Drivers hold a hand truck by two of these, so we need 8,000 a year. Each goes on the end of a steel tube that slopes back and up at 45 degrees. The tube is 30 mm across, 30.16 with its paint, cut square, and straight for 160 mm.

The user pulls backward with up to 300 N, about 210 N of it along the tube, and the grip mustn't slide off or turn. It also has to close the tube against rain.

Hands are gloved, and fingers need at least 40 mm under the handle. Knuckles must be protected from knocks behind and below. When the truck is laid on its back, it rests on the grips. Parked vans reach 60 °C. It should go on without glue or screws.

Sleeve, end cap and knuckle guard can be one moulding, and 8,000 a year pays for the tool. I choose polypropylene, which is tough and cheap.

The sleeve is 36 across and 125 long. The tube goes 92 deep, and its last 15 mm sit in a straight bore of 29.65, 0.5 tight over the paint. At 60 °C the bore grows by about 0.14 more than the steel, so it still grips. I estimate 1,400 N to pull off a new one. Creep will lower that, and it needs a test. Toward the mouth the bore tapers open, and six small ribs centre the tube.

The guard is a flat strip, 38 × 4, that runs back under the fingers. A narrower tie closes it to a D, and a web stiffens both. It leaves 48 mm for the fingers. The mould parts in the plane of the D, with 1 degree of draft from there, and a side core forms the bore.

CAD program (CadQuery, mm):

```python
"""Grip. A smooth sleeve for the hand, whose top flattens toward its closed end, with the guard under it."""

import cadquery as cq
from math import cos, radians, sin, tan

POST_D = 30
GRIP_D, SLEEVE_L, MOUTH_L, GRIP_EDGE, GRIP_LIP = 36, 125, 32, 11, 1.5
CAP_R = 40  # the sleeve's flat top curves down over its closed end, to the guard
CAP_X, CAP_Y = SLEEVE_L - CAP_R, GRIP_D / 2 - CAP_R
GUARD_W, GUARD_END = 38, -23  # a flat strip, a little wider than the sleeve, that ends square beyond the mouth
GUARD_SHOULDER, GUARD_CORNER, GUARD_EDGE = 2.5, 1, 0.5
GUARD_T, GUARD_Y, GUARD_R, GRIP_DRAFT = 4, -73, 48, 1  # leaves 48 under the sleeve for gloved fingers
TIE_W, TIE_TOP, TIE_FOOT = 22, 11, -14  # closes the guard to a D behind the tube
WEB_T, WEB_H, WEB_R, WEB_EDGE = 2.5, 5, 15, 1
GRIP_BORE, GRIP_DEPTH = POST_D - 0.35, 92  # 0.5 tight over the powder coat, and still 0.3 at 70 C
BORE_SEAT, BORE_DRAFT, BORE_END = 15, 0.5, 28.5
BORE_RIBS, RIB_T, RIB_START, RIB_BORE = 6, 1.5, 20, GRIP_BORE + 0.05


def divided_disc(d, x, angles):
    """A round section to blend from, divided at these angles into an arc for each edge of the other section."""

    def point(angle):
        return d / 2 * cos(radians(angle)), d / 2 * sin(radians(angle))

    disc = cq.Workplane("YZ", origin=(x, 0, 0)).moveTo(*point(angles[0]))
    for start, end in zip(angles, (*angles[1:], angles[0] + 360)):
        disc = disc.threePointArc(point((start + end) / 2), point(end))
    return disc.wire()


def grip_cap(depth, inset=0):
    """A quarter turn of the sleeve's flat top, that deep, drafted from the middle and rounded at its edges."""
    half = GRIP_D / 2 - inset
    lean = half * tan(radians(GRIP_DRAFT))
    section = (
        cq.Sketch()
        .polygon([(half, 0), (half - lean, half), (-GRIP_D, half), (-GRIP_D, -half), (half - lean, -half), (half, 0)])
        .vertices(">>X[1]")
        .fillet(GRIP_EDGE - inset)
        .reset()
        .push([(half - depth, 0)])
        .polygon(
            [(0, 0), (2 * lean, GRIP_D), (-2 * GRIP_D, GRIP_D), (-2 * GRIP_D, -GRIP_D), (2 * lean, -GRIP_D), (0, 0)],
            mode="s",
        )
        .reset()
        .vertices(">>X[1]")
        .chamfer(GRIP_LIP)
        .reset()
    )
    return (
        cq.Workplane("YZ", origin=(CAP_X, 0, 0))
        .placeSketch(section)
        .revolve(90, (CAP_Y, 0), (CAP_Y, -1))
    )


def flat_strip(path, width):
    """A square-ended strip along that centre line, drafted from the middle, with its corners and edges broken."""
    edge = GUARD_T / 2 - width / 2 * tan(radians(GRIP_DRAFT))
    start, end = path.startPoint(), path.endPoint()
    return (
        cq.Workplane(cq.Plane(origin=start, xDir=(0, 0, 1), normal=path.tangentAt(0)))
        .polyline([(0, -GUARD_T / 2), (width / 2, -edge), (width / 2, edge), (0, GUARD_T / 2)])
        .close()
        .sweep(path)
        .edges(">Z")
        .edges(cq.selectors.NearestToPointSelector(start.toTuple()))
        .chamfer(GUARD_SHOULDER)
        .edges(">Z")
        .edges(cq.selectors.NearestToPointSelector(end.toTuple()))
        .fillet(GUARD_CORNER)
        .edges(">Z")
        .sort(lambda e: e.Length())[-2:]
        .fillet(GUARD_EDGE)
        .mirror("XY", union=True)
    )


def grip_bore():
    """A hollow in the cap, a straight seat for the tube's end, and a taper up to the mouth, in which crush ribs centre the tube."""
    seat = GRIP_DEPTH - BORE_SEAT
    mouth_r = POST_D / 2 + seat * tan(radians(BORE_DRAFT))
    hollow = grip_cap(POST_D, (GRIP_D - POST_D) / 2).intersect(
        cq.Workplane("YZ", origin=(GRIP_DEPTH, 0, 0)).circle(BORE_END / 2).extrude(CAP_R, taper=GRIP_DRAFT)
    )
    ribs = (
        cq.Workplane("YZ", origin=(RIB_START, 0, 0))
        .polarArray((RIB_BORE + RIB_T) / 2, 180 / BORE_RIBS, 360, BORE_RIBS)
        .circle(RIB_T / 2)
        .extrude(GRIP_DEPTH - BORE_SEAT)
    )
    return (
        cq.Workplane("XY")
        .polyline([
            (0, 0),
            (0, mouth_r),
            (seat, POST_D / 2),
            (seat, GRIP_BORE / 2),
            (GRIP_DEPTH, GRIP_BORE / 2),
            (GRIP_DEPTH, 0),
        ])
        .close()
        .revolve(360, (0, 0), (1, 0))
        .cut(ribs)
        .union(hollow)
    )


def knuckle_guard():
    """A flat strip that leaves the cap, runs back under the knuckles and ends square; a narrow tie closes the D, and a web stiffens both."""
    top, back = (GRIP_D - GUARD_T) / 2, SLEEVE_L - GUARD_T / 2
    strip = (
        cq.Workplane("XY")
        .moveTo(back, CAP_Y)
        .lineTo(back, GUARD_Y + GUARD_R)
        .tangentArcPoint((-GUARD_R, -GUARD_R))
        .lineTo(GUARD_END, GUARD_Y)
        .wire()
        .val()
    )
    tie = cq.Workplane("XY").moveTo(TIE_TOP, 0).lineTo(TIE_FOOT, GUARD_Y).wire().val()
    loop = (
        cq.Workplane("XY", origin=(0, 0, -WEB_T / 2))
        .moveTo(TIE_TOP, top)
        .lineTo(TIE_TOP, 0)
        .lineTo(TIE_FOOT, GUARD_Y)
        .lineTo(back - GUARD_R, GUARD_Y)
        .tangentArcPoint((GUARD_R, GUARD_R))
        .lineTo(back, CAP_Y)
        .tangentArcPoint((GUARD_T / 2 - CAP_R, CAP_R - GUARD_T / 2))
        .close()
    )
    web = loop.extrude(WEB_T)
    window = (
        loop.toPending()
        .offset2D(-GUARD_T / 2 - WEB_H)
        .extrude(WEB_T)
        .edges("|Z")
        .edges("<X")
        .fillet(WEB_R)
    )
    return (
        web.cut(window)
        .faces("|Z")
        .edges()
        .fillet(WEB_EDGE)
        .union(flat_strip(strip, GUARD_W))
        .union(flat_strip(tie, TIE_W))
    )


cap = grip_cap(GRIP_D + GRIP_LIP).intersect(
    cq.Workplane("YZ", origin=(CAP_X, 0, 0)).center(GRIP_D, 0).slot2D(3 * GRIP_D, GRIP_D).extrude(SLEEVE_L)
)
sleeve = divided_disc(GRIP_D, MOUTH_L, (0, 25, 65, 90, 270, 295, 335))
blend = cq.Solid.makeLoft([sleeve.val(), cap.faces("<X").val().outerWire()])

result = (
    cap.union(cq.Workplane(obj=blend))
    .union(sleeve.extrude(-MOUTH_L, clean=False))
    .edges("<X")
    .fillet(GRIP_LIP)
    .union(grip_cap(GUARD_T))
    .union(knuckle_guard())
    .edges()
    .filter(lambda e: abs(abs(e.Center().z) - WEB_T / 2) < 0.01)  # the web's roots
    .fillet(WEB_EDGE)
    .cut(grip_bore())
)
```
